This frame carries the right-hand running gear of a tracked pool robot. Positions are (rearward, up) from the front axle; depth counts outward from the chassis posts' ends.

- Eight posts, 7 mm at the end, cored for 3.5 mm screws: (13, 17), (26, -45), (84, -43), (84, 15), (192, -39), (195, 9), (238, -43), (241, 5).
- Front axle: fixed 16 mm bar, from depth 0, held by an M5 screw from the inner side; wheel hub from 14.5. The wheel's ring gear starts at depth 6, with an inside radius of 57 mm.
- Plain bushes, 21 mm outside, each with a 3 mm wide key under its flange, on the rearward side: drive pinion (46, 0), brush pinion (-38, -26), rear wheel (330, -26). The rear one widens to 21.7 mm at its flange. Pinion teeth start at depth 5; the rear wheel's rim starts at depth 20, with an inside radius of 36.8 mm.
- The frame centres the motor box's shaft boss: drive axis, 23.9 mm, ends at depth -13.
- Track: depth 4 to 52. The tips of its lugs run at a radius of 77 mm round the front axle and 51 mm round the rear one; its inner teeth end 11.5 mm further in.
- Side cover, along and across the axle line: posts (105, ±36), (268, 0) at depth 40, with 6.25 mm pegs 8 mm long; hooks (150, ±37), (264, ±25) at 34, 12 x 1.5 mm with a 0.8 mm barb.

At peak torque the track pulls each axle with 140 N at depth 28. Under water. 30,000 a year.

The track's pull acts well outside the chassis, so the frame's task is to turn a bending moment into forces on eight posts: 140 N x 25 mm = 3.5 N m at the plate's outer face. I mould it in ABS as a 3 mm plate with ribs on both faces. Inner ribs lead from the axles to sockets that slip over the posts, 6 mm deep and 14 mm at three of them, so the posts take the moment as well as the screws.

The front axle sits in a 14 mm long bore without draft, for an even press fit. The rear bush seat is 39 mm long and reaches depth 33, past the middle of the track, so the pull falls within the bush. The pinions' seats are 9 mm.

A sleeve on the drive axis reaches 3.5 mm over the motor box's boss and centres it. Outside, a ribbed wall backs the track. Hollow posts and towers take the side cover's pegs and hooks. The mould parts at the plate's outer face.

CAD program (CadQuery, mm):

```python
"""Right frame, drawn as the left one and mirrored. y counts rearward from the front axle, as in the brief, but heights count from the underside of the tracks, 77 below that axle.
Along the axles z counts from the middle of the robot: the brief's depth 0 is z = 150 as drawn and z = -150 in the result, where outward is -z."""

import math
import cadquery as cq

WALL = 3
DRAFT, FINE = 1, 0.6  # degrees; FINE on ribs, bosses and bores
BOSS = 7
CLEAR = 3.9
TRACK_R, TAIL_R, WHEELBASE = 77, 51, 330
MODULE = 2
RING_TEETH = 58
PINION_TEETH = 12
MESH = MODULE * (RING_TEETH - PINION_TEETH) / 2
BRUSH_Z = TAIL_R
FRONT = (0, TRACK_R)
REAR = (WHEELBASE, TAIL_R)
DRIVE = (MESH, TRACK_R)
BRUSH = (-math.sqrt(MESH**2 - (TRACK_R - BRUSH_Z) ** 2), BRUSH_Z)
SPAN = math.dist(FRONT, REAR)
LEAN = math.degrees(math.atan2(TAIL_R - TRACK_R, WHEELBASE))  # of the line through both axles
FRAME_X = 150
WEB_X = 170
RIB_X = 164
PILOT_X = 133.5
TAIL_BOSS_X = 183
POST_X = 190  # where the side cover's posts meet the frame's
JOURNAL, BUSH_D, BUSH_L, BUSH_FLANGE = 16, 21, 9, 1.5
AXLE_X = (150, 196)
HUB_X = (166, 194)
TAIL_BUSH_L = TAIL_BOSS_X - FRAME_X - WALL + BUSH_L
FRAME_SCREWS = [(13, 94), (26, 32), (84, 34), (84, 92), (192, 38), (195, 86), (238, 34), (241, 82)]  # (y, z)
COVER_POSTS = [(105, -36), (105, 36), (268, 0)]  # along and across the line of the axles
COVER_HOOKS = [(u, s * v) for u, v in ((150, 37), (264, 25)) for s in (1, -1)]
COVER_HOOK_W = 12
COVER_HOOK_T = 1.5
COVER_BARB_X = 184
SEAL_BOSS = 24.1


def slope(degrees):
    return math.tan(math.radians(degrees))


def polar(r, degrees):
    return r * math.cos(math.radians(degrees)), r * math.sin(math.radians(degrees))


def oblong(x0, x1, y0, y1):
    return [(x0, y0), (x1, y0), (x1, y1), (x0, y1)]


def grown(corners, by):
    """The corners of a counterclockwise outline whose sides move outward."""
    spots = [cq.Vector(*corner) for corner in corners]
    out = []
    for before, spot, after in zip(spots[-1:] + spots[:-1], spots, spots[1:] + spots[:1]):
        a, b = (spot - before).normalized(), (after - spot).normalized()
        out.append(spot + cq.Vector(a.y + b.y, -a.x - b.x) * (by / (1 + a.dot(b))))
    return out


def contour(corners, z=0, grow=0, r=0):
    """A closed wire of lines and, with a radius, corner arcs."""
    wire = cq.Wire.makePolygon([cq.Vector(p.x, p.y, z) for p in grown(corners, grow)], close=True)
    return wire.fillet2D(r + grow, wire.Vertices()) if r else wire


def prism(corners, z0, z1, draft=DRAFT, grow=0, r=0):
    """The outline, extruded from z0 to z1 and narrowing on its way."""
    return cq.Solid.makeLoft([contour(corners, z0, grow, r), contour(corners, z1, grow - abs(z1 - z0) * slope(draft), r)], True)


def peg(at, z0, z1, d, draft=FINE):
    """A round boss or core pin, d across at z0 and narrowing toward z1."""
    length = abs(z1 - z0)
    return cq.Solid.makeCone(d / 2, d / 2 - length * slope(draft), length, cq.Vector(*at, z0), cq.Vector(0, 0, math.copysign(1, z1 - z0)))


def hole(at, z0, z1, d):
    return cq.Solid.makeCylinder(d / 2, z1 - z0, cq.Vector(*at, z0))


def on_axle_line(u, v=0):
    """(y, z) of a point that is given along and across the line through both axles."""
    (a, b), (c, d) = polar(u, LEAN), polar(v, LEAN + 90)
    return FRONT[0] + a + c, FRONT[1] + b + d


def loop_wire(inset, z=0):
    """A loop round both axles, so far inside the tips of the lugs; x runs from the front axle to the rear one."""
    big, small = TRACK_R - inset, TAIL_R - inset
    turn = math.degrees(math.acos((TRACK_R - TAIL_R) / SPAN))
    x, y = polar(small, turn)
    return (
        cq.Workplane("XY", origin=(0, 0, z))
        .moveTo(*polar(big, turn))
        .threePointArc((-big, 0), polar(big, -turn))
        .lineTo(SPAN + x, -y)
        .threePointArc((SPAN + small, 0), (SPAN + x, y))
        .close()
        .val()
    )


def loop_solid(inset, z0, z1, draft=0):
    return cq.Solid.makeLoft([loop_wire(inset, z0), loop_wire(inset + abs(z1 - z0) * slope(draft), z1)], True)


def bush_taper(length):
    """By how much a longer bush's radii have grown at its flange."""
    return (length - BUSH_L) * slope(FINE)


def bush_seat(z0, z1, length=BUSH_L):
    """With a way for the key that keeps the bush from turning."""
    r = BUSH_D / 2 + bush_taper(length)
    return peg((0, 0), z0, z1, 2 * r).fuse(prism(oblong(r - 1, r + 1.4, -1.6, 1.6), z0, z0 + math.copysign(4.3, z1 - z0), FINE))


def strut(a, b, t):
    """The outline of a rib from one point to another."""
    a, b = cq.Vector(*a), cq.Vector(*b)
    side = (b - a).normalized().cross(cq.Vector(0, 0, t / 2))
    return [(p.x, p.y) for p in (a + side, b + side, b - side, a - side)]


def spoke(at, r, turn):
    x, y = polar(r, turn)
    return strut(at, (at[0] + x, at[1] + y), 2.4)


def hook_outline(at, inward, outward, along=0):
    """Round a hook of the side cover, whose barb points away from the line of the axles."""
    (u, v), way = at, math.copysign(1, at[1])
    return oblong(u - COVER_HOOK_W / 2 - along, u + COVER_HOOK_W / 2 + along, *sorted((v - way * (COVER_HOOK_T + inward), v + way * outward)))


def hook_tower(at, wall=0):
    """It stands on a side frame, hollow from the inner side, and a barb catches under its roof."""
    top = COVER_BARB_X + 2.4 - wall
    return prism(hook_outline(at, 4.4, 4.4, 3.4), FRAME_X, top, FINE, -wall)


def group(shapes):
    return cq.Workplane("XY").newObject(shapes)


def make_left_frame():
    """Carries the axles and pinions of one side, and centres the sealed box by the boss of its shaft seal. Drawn in (y, z), with z along the axles."""
    face, inner = FRAME_X + WALL, FRAME_X + WALL - BUSH_L
    line = cq.Location((*FRONT, 0), (0, 0, 1), LEAN)
    upper, lower, hind, high, *rear = FRAME_SCREWS
    frame = cq.Workplane(obj=loop_solid(5, face, FRAME_X, DRAFT).moved(line))
    frame = frame.union(group([peg(at, FRAME_X, inner, BUSH_D + 6) for at in (BRUSH, REAR)] + [peg(DRIVE, FRAME_X, PILOT_X, SEAL_BOSS + 6), peg(REAR, face, TAIL_BOSS_X, BUSH_D + 7)]))
    frame = frame.union(group([peg(FRONT, face, HUB_X[0] - BUSH_FLANGE - 0.4, JOURNAL + 7)]))

    # Ribs on both faces lead the axles' moments into sockets on the tub's posts
    frame = frame.union(group([prism(spoke(FRONT, r, turn), face, RIB_X, FINE) for r, turn in ((53, 26), (28, 0), (53, -26), (44, -60), (53, 85), (53, -105))]))
    frame = frame.union(group([prism(strut(*ends, 2.6), FRAME_X, inner + 0.2, FINE) for ends in ((FRONT, upper), (FRONT, lower), (FRONT, BRUSH), (FRONT, DRIVE), (BRUSH, lower), (upper, DRIVE))]))
    frame = frame.union(group([prism(strut(*ends, 2.6), FRAME_X, PILOT_X + 2.7, FINE) for ends in ((DRIVE, high), (DRIVE, hind), (DRIVE, lower), (lower, hind), (hind, high))]))
    frame = frame.union(group([prism(spoke(REAR, 32, LEAN + turn), face, TAIL_BOSS_X - 2, FINE, 0.2) for turn in (0, 90, 270)]))
    frame = frame.union(group([prism(spoke(REAR, 64, LEAN + turn), face, WEB_X - 1.5, FINE, 0.1) for turn in (141, 219)]))
    frame = frame.union(group([prism(oblong(start, SPAN, v - 1.3, v + 1.3), face, top, FINE).moved(line) for v in (-10, 10) for start, top in ((220, WEB_X - 1.5), (SPAN - 30, TAIL_BOSS_X - 2))]))
    frame = frame.union(group([prism(strut(*ends, 2.6), FRAME_X, inner + 0.2, FINE) for near, far in zip(rear[:1:-1], rear[1::-1]) for ends in ((REAR, near), (near, far))]))

    sockets = [(at, PILOT_X + 2.5 if at in (lower, hind, high) else inner) for at in FRAME_SCREWS]
    frame = frame.union(group([peg(FRONT, FRAME_X, inner, JOURNAL + 6)] + [peg(at, FRAME_X, end, BOSS + 5.2) for at, end in sockets]))
    frame = frame.cut(group([peg(FRONT, AXLE_X[0] - WALL, inner, 12, -FINE)] + [peg(at, FRAME_X, end, BOSS + 0.3, -FINE) for at, end in sockets]))

    bay = [(78, -56), (280, -40), (280, 40), (78, 56)]  # ribs that back the track
    frame = frame.union(group([prism(bay, face, face + 22, FINE, 2, r=4).cut(prism(bay, face, face + 22, -FINE, -0.2, r=4)).moved(line)]))
    frame = frame.union(group([prism(oblong(u - 0.9, u + 0.9, -v, v), face, face + 12, FINE).moved(line) for u, v in ((135, 52), (165, 50), (220, 45.5))]))

    frame = frame.union(group([peg(on_axle_line(*at), face, POST_X, 11) for at in COVER_POSTS] + [hook_tower(at).moved(line) for at in COVER_HOOKS]))
    frame = frame.cut(group([peg(on_axle_line(*at), face, POST_X, 5.6, -FINE) for at in COVER_POSTS] + [hook_tower(at, 2.4).moved(line) for at in COVER_HOOKS]))
    frame = frame.cut(group([prism(hook_outline(at, 1.2, 0.1, 0.4), COVER_BARB_X, POST_X, -FINE).moved(line) for at in COVER_HOOKS]))

    frame = frame.cut(group([bush_seat(face, inner).moved(cq.Location((*at, 0))) for at in (BRUSH, DRIVE)] + [bush_seat(TAIL_BOSS_X, inner, TAIL_BUSH_L).moved(cq.Location((*REAR, 0)))]))
    frame = frame.cut(group([peg(DRIVE, inner, PILOT_X, SEAL_BOSS - 0.25, -FINE), peg(DRIVE, PILOT_X, PILOT_X + 0.8, SEAL_BOSS + 1.2, 45)]))
    frame = frame.cut(group([hole(FRONT, AXLE_X[0], HUB_X[0], JOURNAL - 0.08), peg(FRONT, HUB_X[0] - 1, HUB_X[0] - 3, JOURNAL + 1, 20)]))  # the axle's seat has no draft
    return frame.cut(group([hole(FRONT, inner, face, 5.4)] + [hole(at, FRAME_X, face, CLEAR) for at in FRAME_SCREWS]))


result = make_left_frame().mirror("XY")
```
